- Job: seal a signal lead where it enters a motor's encoder cover (IP65), and grip it against pulling. The target for the lead is 80 N.
- Lead: round sheath, 6.4 mm.
- Seat, measured from the cover's outer face: 10.2 mm across, 5 mm deep, ending in a 118° drill point that opens into an 8.2 mm hole.
- Clamp: a flat nose, 10 mm across with a 6.8 mm hole, enters the seat by 1.2 mm and presses along the lead.
- Surroundings: a motor housing that reaches 105 °C, some oil, splashing water.
- Quantity: 30,000 a year.

Oil and heat point to nitrile. It must be a peroxide-cured grade for 125 °C, as common nitrile hardens early above about 100 °C. A small round piece like this is compression-moulded.

The outside equals the seat, 10.2 mm. The bush is threaded on the lead first and swells there to about 10.5 mm, so it has to be pushed in. Its bore is 5.9 mm, 0.5 mm under the lead, which already squeezes the 2.15 mm wall by 12%.

The clamp adds the rest. Its nose leaves 5 − 1.2 = 3.8 mm of straight seat, and the bush's straight part is 4.5 mm long. The 0.7 mm of surplus presses the rubber onto the sheath. But the lead already fills the bore and rubber keeps its volume, so much of the surplus bulges into the 0.9 mm gap round the lead in the 8.2 mm hole. The inner end is a cone that matches the drill point, so it bears on the seat at once and is wedged toward the lead.

The 8.2 mm hole leaves only a 1 mm ring of that cone supported. Friction is the only hold on the lead, so the 80 N must be tested.

The part in FreeCAD (millimetres):

```python
"""Encoder bush. Its inner end has the cone of its drilled seat, so that the clamp's nose squeezes it onto the lead.

z = 0 is where the cone starts, 5 mm below the cover's outer face; +z points out of the cover.
"""

import math
import FreeCAD as App
import Part
from FreeCAD import Vector

JIG_DRILL_POINT = 118
ENCODER_BUSH_D = 10.2
ENCODER_BUSH_LONG = 4.5
ENCODER_LEAD_D = 6.4
LEAD_GRIP = 0.5  # the bore is so much narrower than the lead


def slope(angle):
    return math.tan(math.radians(angle))


def half_section(*corners):
    """The section (r, z) of a round piece."""
    points = [Vector(r, 0, z) for r, z in corners]
    return Part.Face(Part.makePolygon(points + points[:1]))


BUSH_CONE = (ENCODER_BUSH_D - ENCODER_LEAD_D + LEAD_GRIP) / 2 / slope(JIG_DRILL_POINT / 2)

outer, inner = ENCODER_BUSH_D / 2, (ENCODER_LEAD_D - LEAD_GRIP) / 2
bush = half_section(
    (inner, -BUSH_CONE), (outer, 0), (outer, ENCODER_BUSH_LONG), (inner, ENCODER_BUSH_LONG)
).revolve(Vector(0, 0, 0), Vector(0, 0, 1), 360)

result = bush
Part.show(result)
```
